One sliding part locks both door leaves of a delivery robot from above. A solenoid lifts it by 8 mm, and a spring returns it.

Heights are from the roof plate's top, locked; x is from the middle.
- Plate: 4 mm thick, with slots of 8.6 x 3.6 mm at x ±27.
- Each leaf has a 2 mm keeper under its slot, its top at -7.5 mm, with a hole of 11 x 6 mm. Lifted, the bolt must clear the keepers but stay in the plate's slots.
- The solenoid's plunger has a slot 3.2 mm wide, which ends at height 11.2, and a 3 mm cross pin at 6.5.
- A light beam crosses at x 40, height 12.5, in a 5 mm gap. Its sensor's foot, 2 mm thick, lies on the plate from x 36 to 44. The beam must be free when locked, and blocked from 1.5 mm of lift to the end.
- Someone may pull a locked leaf with 150 N.
- 2,000 a year; no lubrication.

All its work lies in one plane, so the bolt is a flat plate: 3 mm stainless 304, laser-cut and tumbled. It slides bare in the slots, where a coating would rub off.

Two prongs, 8 mm wide, reach 12.5 mm down, 3 mm below the keepers. Lifted by 8 mm, their tips stand 3 mm above the keepers and still 0.5 mm below the plate, so they can't leave their slots. Rounded tips help them find the keepers.

The bar above is 11 mm high and just fits the plunger's slot. A 3.2 mm hole takes the cross pin.

The flag reaches out to x 44, from height 2.5 to 11, and so clears the sensor's foot by 0.5 mm. The beam at 12.5 is free when locked, and blocked from 1.5 mm of lift on. It is the same at both ends, so the bolt can't be fitted the wrong way round.

A 150 N pull bends one prong over the 4.5 mm from the plate to the keeper's middle: 675/12 = 56 MPa.

The part in CadQuery (millimetres):

```python
"""Latch bolt. Drawn flat, its y axis points up on the robot. The prongs drop through the roof plate into both leaves, and only then does a flag clear the bolt sensor's beam.
Without power it is lifted by hand, with the top cap unscrewed."""

import cadquery as cq

PLATE_T = 4
ROOF_Z = 862  # underside of the roof plate
ROOF_TOP = ROOF_Z + PLATE_T
CROSS_PIN = 3
KEEPER_X = 27
KEEPER_Z = ROOF_Z - 3.5
BOLT_W = 8
BOLT_H = 11
BOLT_T = 3
BOLT_BITE = 5
BOLT_LIFT = 8
BOLT_PIN_Z = 872.5
BOLT_FLAG = (88, BOLT_LIFT + 0.5)


def both(x, y):
    return [(-x, y), (x, y)]


prong = ROOF_TOP - KEEPER_Z + BOLT_BITE
flag = (
    cq.Workplane("XY", origin=(0, BOLT_H - BOLT_FLAG[1], 0))
    .box(*BOLT_FLAG, BOLT_T, centered=(True, False, False))
)
prongs = (
    cq.Workplane("XY")
    .pushPoints(both(KEEPER_X, -prong / 2))
    .rect(BOLT_W, prong)
    .extrude(BOLT_T)
)

bolt = (
    cq.Workplane("XY")
    .box(2 * KEEPER_X + BOLT_W, BOLT_H, BOLT_T, centered=(True, False, False))
    .union(flag)
    .union(prongs)
    .edges("|Z").edges("<Y or >Y").fillet(2.5)
    .faces(">Z").workplane(origin=(0, BOLT_PIN_Z - ROOF_TOP, 0))
    .hole(CROSS_PIN + 0.2)
)

result = bolt
```
